Dust bin of a floor robot, lifted out by hand; at least 300 ml; fill level visible; 100,000 a year.
- Datum: robot's centre on the floor; x left, y rearward, z up (mm).
- Well: x -112.9 to 94.9, y 43 to 88.6 at its top, z 74; narrows 0.52 degrees a side to its floor at z 19. Rear left corner cut off by 19.5. Notches for hinges and latches reach y 35 and 93. A recess in the floor at x 0, y 62, 10 across and 0.7 deep, leaves room for a gate's stub.
- Air in: front, x -38 to 22, z 56 to 69. Air out: rear, x -36 to 12, z 60 to 72. Both seals press on the walls.
- Filter: 84 x 44 x 10, x -54 to 30, y 73 to 83, from z 29.9, dropped in from above. A foam gasket 4 thick, glued round its rear face, seals on the bin's rear wall.
- Cover: gasket on z 74.4; 2 mm pins at y 40.8, z 72, x -88 and 38, opens 90 degrees; latches 10 wide at x -64 and 46 catch at z 65.
- Magnet, 6 x 2: rear wall, x -80, z 60.
- Suction: 2,700 Pa.

The owner should see the dust, so the bin is clear ABS, injection moulded in one piece from a sprue under its floor, at x 0, y 62, where the well's recess clears the stub. Slides form the two air openings and the hinge holes.

It fills the well, 206 x 43.8 mm at the rim, with the same taper, so it comes free as soon as it is lifted. A bevel round the floor leads it past the seals. With 2 mm walls the inside holds about 410 ml. Filter and the space behind it take some 50 ml, which leaves enough over 300.

Full suction is harmless: a wall strip 53 mm high, held only at the floor, would see 0.0027 x 53² / 2 / (2² / 6) = 5.7 MPa.

Two rails on the rear wall guide the filter, and a low wall sets it at z 29.9. The inlet is 59 x 12 mm and the outlet 44 x 8 mm, each smaller than the outline of its seal, so that the seals land on solid wall.

The hinge lugs carry a shelf that stops the cover at 90 degrees. Ledges at the rear take the latches, and three ribs cradle the magnet.

The model, in CadQuery:

```python
"""Dust bin."""

import math
import cadquery as cq

DRAFT = 0.6  # degrees, on hidden walls, ribs and bores
SHUT = 4  # degrees by which an edge leans where a mould's cavity and core shut on each other
WALL_FILLET = 1
THIN_FILLET = 0.6
PLATE_Z1 = 19
THROAT_X = (-38, 22)
BIN_X, BIN_Y, BIN_Z, BIN_T, BIN_CHAMFER, BIN_R = (-112, 94), (44.2, 88), (PLATE_Z1, 74.4), 2, 19, 4
COVER_HINGE = (40.8, 72)
COVER_HINGE_X = (-88, 38)
LATCH_X = (-64, 46)
LATCH_W = 10
LATCH_Z = 65
MAGNET_X = -80
REED_Z = 60
INLET_Z, OUTLET_X, OUTLET_Z = (56, 69), (-36, 12), (60, 72)
BIN_DRAFT = 0.52


def block(xs, ys, z0, z1, draft=DRAFT):
    """A rectangle as it is at z0, drawn to z1 and narrowing by the draft."""
    (x0, x1), (y0, y1) = xs, ys
    return (
        cq.Workplane("XY", origin=((x0 + x1) / 2, (y0 + y1) / 2, z0))
        .rect(x1 - x0, y1 - y0)
        .extrude(z1 - z0, taper=draft)
    )


def window(xs, zs, y0, y1, r, grow):
    """A rounded opening in (x, z), drawn along y."""
    (x0, x1), (z0, z1) = xs, zs
    return (
        cq.Workplane("XZ", origin=((x0 + x1) / 2, y0, (z0 + z1) / 2))
        .rect(x1 - x0 + 2 * grow, z1 - z0 + 2 * grow)
        .extrude(y0 - y1)
        .edges("|Y")
        .fillet(r)
    )


def bin_corners(grow=0):
    (x0, x1), (y0, y1), corner = BIN_X, BIN_Y, BIN_CHAMFER + 0.6 * grow
    return [(x0 - grow, y0 - grow), (x1 + grow, y0 - grow), (x1 + grow, y1 + grow - corner), (x1 + grow - corner, y1 + grow), (x0 - grow, y1 + grow)]


def bin_outline(grow=0, r=BIN_R):
    points = bin_corners(grow)
    return cq.Sketch().polygon([*points, points[0]]).vertices().fillet(r + grow).reset()


FILTER_X, FILTER_Y, FILTER_Z = (-54, 30), (73, 83), (29.9, 73.9)


def bin_wall(z):
    """How far the inside of the bin's wall stands in from its outline at that height."""
    return BIN_T + (BIN_Z[1] - z) * math.tan(math.radians(BIN_DRAFT))


def filter_rail(x, z0, z1):
    """The right-hand guide of the filter, blended into the rear wall."""
    wall, back, y = BIN_Y[1] - bin_wall(z0), BIN_Y[1] - 1.1, FILTER_Y[0]
    points = [(x + u, v) for u, v in [(-2, back), (-2, wall), (0, wall), (0, y - 1.9), (1.9, y - 1.9), (1.9, wall), (3.9, wall), (3.9, back)]]
    web = (
        cq.Sketch()
        .polygon([*points, points[0]])
        .vertices(cq.selectors.BoxSelector((x - 0.5, wall - 0.1, -1), (x + 2.4, wall + 0.1, 1)))
        .fillet(THIN_FILLET)
        .reset()
    )
    return (
        cq.Workplane("XY", origin=(0, 0, z0))
        .placeSketch(web)
        .extrude(z1 - z0, taper=BIN_DRAFT)
        .union(block((x - 2.5, x + 1.9), (y - 1.9, y), z0, z1, BIN_DRAFT))
    )


def hinge_lug(x):
    """A hinge lug with a shelf that stops the open cover."""
    hy, hz = COVER_HINGE
    return (
        cq.Workplane("YZ", origin=(x - 3, 0, 0))
        .moveTo(hy - 6, hz - 4)
        .lineTo(BIN_Y[0] + 1.2, hz - 4)
        .lineTo(BIN_Y[0] + 1.2, hz + 2.4)
        .lineTo(hy, hz + 2.4)
        .threePointArc((hy - 2.4 * math.sqrt(0.5), hz + 2.4 * math.sqrt(0.5)), (hy - 2.4, hz))
        .lineTo(hy - 2.4, hz - 2.4)
        .lineTo(hy - 6, hz - 2.4)
        .close()
        .extrude(6)
        .intersect(block((x - 1.8, x + 1.8), (hy - 5.5, 60), BIN_Z[1], 60, SHUT))
    )


(z0, z1), (x0, x1), (hy, hz) = BIN_Z, FILTER_X, COVER_HINGE
floor = z0 + BIN_T

dust_bin = (
    cq.Workplane("XY", origin=(0, 0, z1))
    .placeSketch(bin_outline())
    .extrude(z0 - z1, taper=BIN_DRAFT)
    .faces("<Z")
    .edges()
    .chamfer(1.2)  # leads it past the seals
)
room = (
    cq.Workplane("XY", origin=(0, 0, z1))
    .placeSketch(bin_outline(-BIN_T))
    .extrude(floor - z1, taper=BIN_DRAFT)
    .faces("<Z")
    .edges()
    .fillet(WALL_FILLET)
)
dust_bin = dust_bin.cut(room)

# the filter's rest, with a fillet round its foot, and its rails
rest_x, rest_y = (x0 - 0.5, x1 + 0.5), (FILTER_Y[0] + 3, FILTER_Y[0] + 4.4)
foot = cq.selectors.BoxSelector(
    (rest_x[0] - 0.1, rest_y[0] - 0.1, floor - 0.1),
    (rest_x[1] + 0.1, rest_y[1] + 0.1, floor + 0.1),
    boundingbox=True,
)
dust_bin = dust_bin.union(block(rest_x, rest_y, floor, FILTER_Z[0])).edges(foot).fillet(THIN_FILLET)
rail = filter_rail(x1, floor, z1 - 2)
dust_bin = dust_bin.union(rail).union(rail.mirror("YZ", ((x0 + x1) / 2, 0, 0)))

# hinge lugs with a shelf that stops the open cover, ledges for its latches, and the magnet's cradle
for x in COVER_HINGE_X:
    dust_bin = dust_bin.union(hinge_lug(x))
for x in LATCH_X:
    dust_bin = dust_bin.union(block((x - LATCH_W / 2, x + LATCH_W / 2), (BIN_Y[1] - 1, BIN_Y[1] + 1.1), z1, LATCH_Z))
for dx, dz in ((-3.65, 2), (0, -3), (3.65, 2)):
    top = REED_Z + dz
    spread = (top - floor) * math.tan(math.radians(BIN_DRAFT))  # the ribs are 1.1 thick at their tops
    dust_bin = dust_bin.union(
        block(
            (MAGNET_X + dx - 0.55 - spread, MAGNET_X + dx + 0.55 + spread),
            (BIN_Y[1] - 4 - spread, BIN_Y[1] - 1.1 + spread),
            floor,
            top,
            BIN_DRAFT,
        )
    )

# inlet, outlet and hinge bores
dust_bin = dust_bin.cut(window(THROAT_X, INLET_Z, 40, 48, 2, -0.5))
dust_bin = dust_bin.cut(window(OUTLET_X, OUTLET_Z, FILTER_Y[1], 92, 1.5, -2))
for x in COVER_HINGE_X:
    dust_bin = dust_bin.cut(cq.Workplane("YZ", origin=(x - 7, hy, hz)).circle(2.2 / 2).extrude(14))

result = dust_bin
```
